- A thin upright guide steers pallets into a bay. This part backs it against a floor rail.
- Heights are from the floor, distances from the rail's outer face.
- Rail: its face is flat from 14 to 122 mm high.
- Guide: its back is parallel to the rail at 95 mm, and it stands from 0 to 120 mm high.
- Under one stay on each side lies a floor plate 8 mm high, with an M16 anchor 70 mm to either side of the stay.
- Load: a truck shoving a full pallet sideways, 5 kN on one stay.
- Floor hosed daily. Three stays a side; 240 a year in all.

The push runs straight from guide to rail, so a flat plate on edge carries it in compression. A bracket with feet would only add folds. I cut it by laser from 4 mm stainless 304 and weld it at both ends.

It is 95 mm long, which fills the gap, and reaches from 16 to 111 mm above the floor. That keeps both ends on flat metal, backs most of the guide's height, and clears the floor plate by 8 mm. Being only 4 mm thick, it also leaves the anchors on either side free for a spanner.

5 kN on 95 x 4 mm is 13 MPa. Buckling doesn't decide either: the plate would yield at about 80 kN, and even with hinged ends fold only at about 110, so there is ample in hand for a hard knock. It is a plain square, as high as it is long. At a height of 96 mm it would look the same, but given a quarter turn by mistake it would be 1 mm too long for the gap; at 95 mm it can go in any way round.

The part in CadQuery (millimetres):

```python
"""Guide stay. The rail's outer face is at x = 390, and y is the height above the floor."""

import cadquery as cq

GUARD_SHEET = 3
BRACKET_SHEET = 4
PALLET_CORNER = (490, 690)
SPINE_HALF = 390

end = PALLET_CORNER[0] - 2 - GUARD_SHEET
side = end - SPINE_HALF  # square, so that it fits the gap any way round

result = (
    cq.Workplane("XY", origin=(SPINE_HALF, 16, -BRACKET_SHEET / 2))
    .box(side, side, BRACKET_SHEET, centered=False)
)
```
